- Three of these slide radially in a gripper, 120° apart; 1,800 a year. Datum: x = 0 at the nose, outward; z = 0 on the underside.
- Guide in the aluminium body: 22 wide, 11 high before hard anodising, with a 12 mm neck above, open to z 17; there a flat centre cover lies across it, out to radius 12.6. The nose moves from radius 4 to 12; the body ends at radius 40.
- Wedge arm: T-section, head 7.8 x 3, web 3.8 wide and 3.25 long, with a core up to 8.2 wide behind it. With the jaw closed its 45° back starts at x 18, z 0.5, and leans toward the nose.
- Finger: seats at z 14; tongue 5.94 wide, 2.5 high, at x 25; M5 screws 7.5 either side.
- Switch target: slide 12.2 x 3.8 at z 2 to 5.8, rib 7.4 wide below (on one jaw it reaches in to x 17), adjustable from the outer end; M3 locking screws from both sides at x 34, z 4.
- Loads: 440 N at the finger, 40 mm above its seat; 467 N axially.
- Greased. Grinding reaches outside faces only.

A jaw slides under load in a guide and on a hook, so it is 16MnCr5, case hardened all over. The guide faces and finger seat are ground; the sloping slot, out of a wheel's reach, is milled to size first with 0.12 mm of play.

The slide is 21.94 x 10.94 mm, for 0.06 mm in the guide as milled and 0.03 mm once that is hard anodised. At 38 mm long it still has about 27 mm in the body when open, to resist the finger's tilt. The nose is pointed at 120°, so that three jaws can close to radius 4.

The neck is 11 mm wide. Near the nose it rises to 16.7 mm and fills the guide's opening; from x 13 outward it drops to the finger seat. A 6 mm cross slot takes the finger's radial force, leaving the screws to clamp.

A T-slot 12.4 x 4 mm opens at the outer end for the target. The hook slot has a widened mouth, to help the wedge in.

The model, in CadQuery:

```python
"""Jaw."""

from math import cos, radians, sin, tan
import cadquery as cq

EDGE = 0.4
CHAMFER = 0.5
LEAD_IN = 0.3
PLAY = 0.06  # running fits, of which the hard anodising takes half; each jaw is ground to its own guide
PITCH = {2.5: 0.45, 3: 0.5, 4: 0.7, 5: 0.8}
THREAD_LEAD = 0.2
CARBIDE_POINT = 140
GUIDE_Z, GUIDE_W, GUIDE_H = 26, 22, 11
RAMP_ANGLE, RAMP_FOOT_R = 45, 22
WEDGE_GAP = 0.5
ARM_W = 7.8
WEB_W = 3.8
HOOK_T, LIP_T, HOOK_ROOM = 3, 3, 0.25
HOOK_PLAY = 0.12  # in thickness and width: when one jaw meets the work first, the other two slots keep the wedge within 0.1 of centre
HOOK_SLOT_W, HOOK_SLOT_H, WEB_SLOT_W = ARM_W + HOOK_PLAY, HOOK_T + HOOK_PLAY, WEB_W + 2 * HOOK_ROOM
NOSE_R, NOSE_W = 4, 12  # when closed
JAW_L, JAW_W, JAW_H = 38, GUIDE_W - PLAY, GUIDE_H - PLAY
NECK_W, FINGER_SEAT_Z = 11, 14
CREST_L, CREST_Z = 13, 16.7  # fills the guide's neck under the centre cover
NECK_X = 0.7  # the neck stands back from the nose's lead-in
ENTRY_W, ENTRY_X, ENTRY_Z, ENTRY_CORNER = HOOK_SLOT_W + 2 * LEAD_IN, 2.6, 12.7, 1.6  # mouth of the hook's slot
UNDERCUT_H, UNDERCUT_DEPTH = 1, 0.4
KEY_X, KEY_W, KEY_DEPTH = 25, 6, 2.7
FINGER_SCREW = 5
FINGER_SCREW_PITCH = 15
FINGER_THREAD, FINGER_DRILLED = 7.3, 8.6
CHANNEL_W = 10  # clears the wedge's core
SLOT_W, SLOT_H, SLOT_Z, SLOT_NECK_W = 12.4, 4, 4, 8.4
SLOT_FLOOR = SLOT_Z - SLOT_H / 2
SLOT_X = 27  # centre of the round end of the target's slot
RIB_WAY_X, RIB_WAY_DEPTH = 16, 2.1  # the slot's neck runs on inward, and takes the feather edge off the ramp's foot
LOCK_SCREW = 3
LOCK_X = 34
JAW_Z = GUIDE_Z + PLAY / 2


def ramp_section(x, z):
    """The plane across a ramp whose foot is at x, z: its y points out of the ramp, its z runs up it."""
    return cq.Plane((x, 0, z), xDir=(0, -1, 0), normal=(-sin(radians(RAMP_ANGLE)), 0, cos(radians(RAMP_ANGLE))))


JAW_RAMP = ramp_section(RAMP_FOOT_R - NOSE_R, GUIDE_Z + WEDGE_GAP - JAW_Z)


def tap_drill(size):
    return round(size - PITCH[size], 2)


def point_length(d, point=CARBIDE_POINT):
    return d / 2 / tan(radians(point / 2))


def revolved(*corners):
    """A solid of revolution about z, from the corners (radius, z) of its half section."""
    return cq.Workplane("XZ").polyline(corners).close().revolve(360, (0, 0), (0, 1))


def tapped_hole(size, thread, drilled=None):
    """A tapped hole along -z: lead-in, thread at its major diameter, and the tap drill's hole beyond."""
    r, core = size / 2, tap_drill(size)
    end = [(0, -thread)]
    if drilled:
        end = [(core / 2, -thread), (core / 2, -drilled), (0, -drilled - point_length(core))]
    return revolved((0, 0), (r + THREAD_LEAD, 0), (r, -THREAD_LEAD), (r, -thread), *end)


def jaw_plan(width=JAW_W):
    """The jaw's corners; its nose is pointed at 120 degrees so that the three close on each other."""
    cheek = (width - NOSE_W) / 2 * tan(radians(30))
    return [(0, -NOSE_W / 2), (cheek, -width / 2), (JAW_L, -width / 2), (JAW_L, width / 2), (cheek, width / 2), (0, NOSE_W / 2)]


# Slide: the chamfers of its long edges run round the nose as lead-ins
jaw = cq.Workplane().polyline(jaw_plan()).close().extrude(JAW_H)
jaw = jaw.edges("#Z and (not >X)").chamfer(CHAMFER)
jaw = jaw.cut(
    cq.Workplane()
    .pushPoints([(JAW_L, -JAW_W / 2), (JAW_L, JAW_W / 2)])
    .polygon(4, 2 * EDGE)
    .extrude(JAW_H)
)

# Neck
neck = cq.Workplane(origin=(NECK_X, 0, 0)).box(JAW_L - NECK_X, NECK_W, CREST_Z, centered=(False, True, False))
undercuts = (  # square grinding undercuts
    cq.Workplane(origin=(NECK_X, 0, JAW_H))
    .pushPoints([(0, -NECK_W / 2), (0, NECK_W / 2)])
    .box(JAW_L - NECK_X, 2 * UNDERCUT_DEPTH, UNDERCUT_H, centered=(False, True, False))
)
jaw = jaw.union(neck.cut(undercuts))

# Finger seat with its cross slot
jaw = jaw.cut(
    cq.Workplane(origin=(CREST_L, 0, FINGER_SEAT_Z)).box(JAW_L, JAW_W, CREST_Z, centered=(False, True, False))
)
jaw = jaw.cut(
    cq.Workplane(origin=(KEY_X, 0, FINGER_SEAT_Z - KEY_DEPTH)).box(KEY_W, JAW_W, KEY_DEPTH, centered=(True, True, False))
)
outer_land = jaw.faces("|Z").faces(">Z[-2]").faces(">X")
jaw = outer_land.edges("|X").chamfer(EDGE)
jaw = jaw.cut(
    tapped_hole(FINGER_SCREW, FINGER_THREAD, FINGER_DRILLED).translate((KEY_X - FINGER_SCREW_PITCH / 2, 0, FINGER_SEAT_Z))
)
jaw = jaw.cut(
    tapped_hole(FINGER_SCREW, FINGER_SEAT_Z - SLOT_Z).translate((KEY_X + FINGER_SCREW_PITCH / 2, 0, FINGER_SEAT_Z))
)

# Sloping T-slot for the wedge's arm
for width, height, top in (
    (HOOK_SLOT_W, HOOK_SLOT_H, HOOK_PLAY / 2),
    (WEB_SLOT_W, JAW_L, 0),
    (CHANNEL_W, JAW_L, -HOOK_T - LIP_T),
):
    jaw = jaw.cut(
        cq.Workplane(JAW_RAMP).center(0, top - height / 2).rect(width, height).extrude(JAW_L, both=True)
    )

# The mouth chamfers ramp and lips 0.5 as lead-ins; the wedge rests on its floor until the jaws are pushed in
jaw = jaw.cut(
    cq.Workplane(origin=(0, 0, ENTRY_Z))
    .rect(2 * ENTRY_X, ENTRY_W)
    .extrude(CREST_Z)
    .edges("|Z")
    .fillet(ENTRY_CORNER)
)

# T-slot for a sensor target, and a hole for a set screw from each side
for x, width, z, height in ((RIB_WAY_X, SLOT_NECK_W, 0, RIB_WAY_DEPTH), (SLOT_X, SLOT_W, SLOT_FLOOR, SLOT_H)):
    jaw = jaw.cut(
        cq.Workplane(origin=(JAW_L, 0, z)).slot2D(2 * (JAW_L - x) + width, width).extrude(height)
    )
for side in (-1, 1):
    jaw = jaw.cut(
        tapped_hole(LOCK_SCREW, JAW_W / 3)
        .rotate((0, 0, 0), (1, 0, 0), -90 * side)
        .translate((LOCK_X, side * JAW_W / 2, SLOT_Z))
    )

result = jaw
```
